Design the wheel that takes the drive into the last pinion of a servo's gear train. Zero is the shoulder on which the wheel sits.

The driver has 11 teeth of module 0.3, shift 0.7, and stands 9.3 mm away, running from below zero to 3.0. The ratio is to be about 4.5. At stall the teeth press with 206 N, and the wheel passes on 1.45 N m.

It sits on the end of an 11-tooth pinion, module 0.5, shift 0.55, whose teeth are ground down to 6.0 mm across for 3.0 mm. The pinion's roots are 4.8 mm across.

An output shaft 6.5 mm thick stands 11.1 mm from the wheel's axis and must not be touched. A gear turns 0.35 mm below zero, and the cover's bearing faces are at 3.15. Everything runs in grease. Little backlash is wanted, but the centres may close by a few hundredths. We build 50,000 servos a year, one wheel in each.

With 50 teeth the ratio is 4.55, and a shift of -0.171 fits them to the 9.3 mm centres. The tips are then 15.5 mm across and pass the output shaft at 0.1 mm.

The height allows 2.8 mm of face, with 0.35 mm left at each side. Over that width 206 N gives about 2,250 MPa on the flanks, so the wheel is 16MnCr5, hobbed and case-hardened. The teeth are cut 0.04 mm thin, so that the centres can close a little without binding.

A round press fit would rely on friction to carry 1.45 N m. I broach the hole to the pinion's own tooth shape instead. It is 0.02 mm tight on the tips, which centres the wheel, and 0.03 mm free on the flanks, which retaining compound fills. Between those tooth spaces the hole is 5.1 mm across and clears the pinion's roots. A countersunk mouth leads the pinion in.

CAD program (build123d, mm):

```python
"""Third wheel."""

import math
from collections import namedtuple
from build123d import *

LEAD_IN = 0.3
Gear = namedtuple("Gear", "module teeth shift backlash topping", defaults=(0, 0))
PRESSURE_ANGLE = 20
WHEEL_3 = Gear(0.3, 50, -0.171, 0.04)
PINION_3 = Gear(0.5, 11, 0.55, topping=0.05)
END_PLAY = 0.15
GEAR_GAP = END_PLAY + 0.2  # between gears that pass each other: 0.2 is left when a shaft has floated
WHEEL_1_T, WHEEL_2_T, WHEEL_3_T, OUTPUT_WHEEL_T = 0.8, 1.2, 2.8, 4.6
WHEEL_1_Z = 24.5
WHEEL_2_Z = WHEEL_1_Z + WHEEL_1_T + GEAR_GAP
OUTPUT_Z = WHEEL_2_Z + WHEEL_2_T + GEAR_GAP  # the third pinion begins here too
WHEEL_3_Z = OUTPUT_Z + OUTPUT_WHEEL_T + GEAR_GAP
SEATS_Z = WHEEL_3_Z + WHEEL_3_T + GEAR_GAP  # the mouths of the top cover's bushes and of its bearing's seat
PINIONS_TOP = SEATS_Z - END_PLAY
Stub = namedtuple("Stub", "d length lead_in bore")  # a pinion's teeth are ground down to d where its wheel sits; the wheel's bore clears their roots
STUB_3 = Stub(6.0, PINIONS_TOP - WHEEL_3_Z, LEAD_IN, 5.1)
FLANK_PLAY, MOUTH, MOUTH_ANGLE = 0.03, 0.3, 120  # in a wheel's toothed hole, filled with retaining compound; its countersink, over the stub
LIGHT_PRESS = 0.02
UP = (Align.CENTER, Align.CENTER, Align.MIN)


def polar(radius, degrees):
    return radius * math.cos(math.radians(degrees)), radius * math.sin(math.radians(degrees))


def funnel(d, lead_in=LEAD_IN, angle=90):
    """The lead-in of a bore of d: its mouth lies at z = 0, and it narrows toward +z."""
    with BuildPart() as cone:
        Cone(d / 2 + lead_in, d / 2, lead_in / math.tan(math.radians(angle / 2)), align=UP)
    return cone.part


def from_above(x, z):
    return Location((x, 0, z), (180, 0, 0))


def tip_d(gear):
    return gear.module * (gear.teeth + 2 + 2 * gear.shift - 2 * gear.topping)


def root_d(gear):
    return gear.module * (gear.teeth - 2.5 + 2 * gear.shift)


def flank(gear, outside):
    """Points up one flank, from root to tip, as (radius, degrees from the middle of the tooth)."""
    pressure = math.radians(PRESSURE_ANGLE)
    base, root = gear.module * gear.teeth / 2 * math.cos(pressure), root_d(gear) / 2
    half = (math.pi / 2 + 2 * gear.shift * math.tan(pressure) - gear.backlash / gear.module) / gear.teeth + math.tan(pressure) - pressure
    first, last = (math.sqrt(max((r / base) ** 2 - 1, 0)) for r in (root, outside / 2))
    rolls = [first + (last - first) * math.sqrt(k / 4) for k in range(5)]
    involute = [(base * math.hypot(1, t), math.degrees(half - t + math.atan(t))) for t in rolls]
    return [(root, involute[0][1])] * (root < base) + involute


def toothed(gear, outside=None):
    """The outline of an involute gear with one tooth on +x; outside cuts the teeth down to that diameter."""
    side, pitch = flank(gear, outside or tip_d(gear)), 360 / gear.teeth
    (root, foot), (tip, land) = side[0], side[-1]
    with BuildSketch() as outline:
        with BuildLine(mode=Mode.PRIVATE) as tooth:
            for hand in (-1, 1):
                points = [polar(r, hand * a) for r, a in side]
                Spline(points[-5:])
                if len(points) > 5:
                    Line(points[:2])
            CenterArc((0, 0), tip, -land, 2 * land)
            CenterArc((0, 0), root, foot, pitch - 2 * foot)
        make_face([edge.rotate(Axis.Z, k * pitch) for k in range(gear.teeth) for edge in tooth.edges()])
    return outline.sketch


def toothed_hole(mate, stub, length, mouth_on_top):
    """The hole for a pinion's stub: tight on the tips, free on the flanks and countersunk at its mouth."""
    with BuildPart() as hole:
        extrude(toothed(mate._replace(backlash=-FLANK_PLAY), stub.d - LIGHT_PRESS), amount=length, dir=(0, 0, 1))
        Cylinder(stub.bore / 2, length, align=UP)
        with Locations(from_above(0, length) if mouth_on_top else Location()):
            add(funnel(stub.bore - MOUTH, (stub.d - stub.bore) / 2 + MOUTH, MOUTH_ANGLE))
    return hole.part


gear = WHEEL_3
thickness = WHEEL_3_T
mate = PINION_3
stub = STUB_3
mouth_on_top = False

with BuildPart() as part:
    extrude(toothed(gear), amount=thickness, dir=(0, 0, 1))
    add(toothed_hole(mate, stub, thickness, mouth_on_top), mode=Mode.SUBTRACT)

result = part.part
```
